Warm air leaves a heater through a square sleeve and must enter a round duct collar on the same axis. The passage between them is made of two identical pieces, left and right, and this task covers one. The sleeve is 272 mm square outside. The collar begins 121 mm further on with a flat ring, 282 mm in bore and 293 mm outside, against which the passage must end all round. The air is at up to 85 °C, and the joined passage carries the collar and the end of a flexible duct. Output is 1,200 pieces a year.

A smooth square-to-round shape would need press tools. Flat facets need only a laser and a press brake, so I crease each half from 0.91 mm mild steel and weld the two together.

Each half has thirteen facets. One large triangle covers the side, five narrow ones turn each of the two corners in steps of 18°, and a half triangle at each end runs to the seam. The round end is therefore a polygon with its points at a radius of 144 mm. Its flats come in to about 142 mm, so the edge lands on the collar's ring all the way round.

The creases stop 3 mm short of the square corners, where they would otherwise all meet at a point; welding closes the small opening. The seams lie in the middle of the top and bottom, with a 0.2 mm gap.

The model, in CadQuery:

```python
"""Transition half."""

import math

import cadquery as cq

THIN = 0.91
NECK = 136
NECK_X = -22
FACETS, FACET_R, APEX, SEAM = 5, 144, 3, 0.2  # facets a corner; creases end APEX short of it
COLLAR_X = -143


def transition_facets():
    """The outer faces of one half, from the top seam round to the bottom one."""
    depth = NECK_X - COLLAR_X - SEAM
    angles = [math.radians(90 * k / FACETS) for k in range(2 * FACETS + 1)]
    rim = [cq.Vector(FACET_R * math.sin(a), FACET_R * math.cos(a), depth) for a in angles]
    rim[0].x = rim[-1].x = SEAM / 2
    top, bottom = cq.Vector(NECK, NECK, 0), cq.Vector(NECK, -NECK, 0)
    top_seam, bottom_seam = cq.Vector(SEAM / 2, NECK, 0), cq.Vector(SEAM / 2, -NECK, 0)

    def short(corner, toward):
        return corner + (toward - corner).normalized() * APEX

    def fan(corner, points):
        return [[short(corner, a), a, b, short(corner, b)] for a, b in zip(points, points[1:])]

    side = [short(top, bottom), short(top, rim[FACETS]), rim[FACETS], short(bottom, rim[FACETS]), short(bottom, top)]
    return fan(top, [top_seam, *rim[:FACETS + 1]]) + [side] + fan(bottom, [*rim[FACETS:], bottom_seam])


half = cq.Workplane("XY")
for corners in transition_facets():
    outward = (corners[1] - corners[0]).cross(corners[2] - corners[1]).normalized()
    outline = cq.Wire.makePolygon(corners, close=True)
    panel = cq.Solid.extrudeLinear(outline, [], outward * -THIN)
    half = half.union(cq.Workplane(obj=panel))

result = half
```
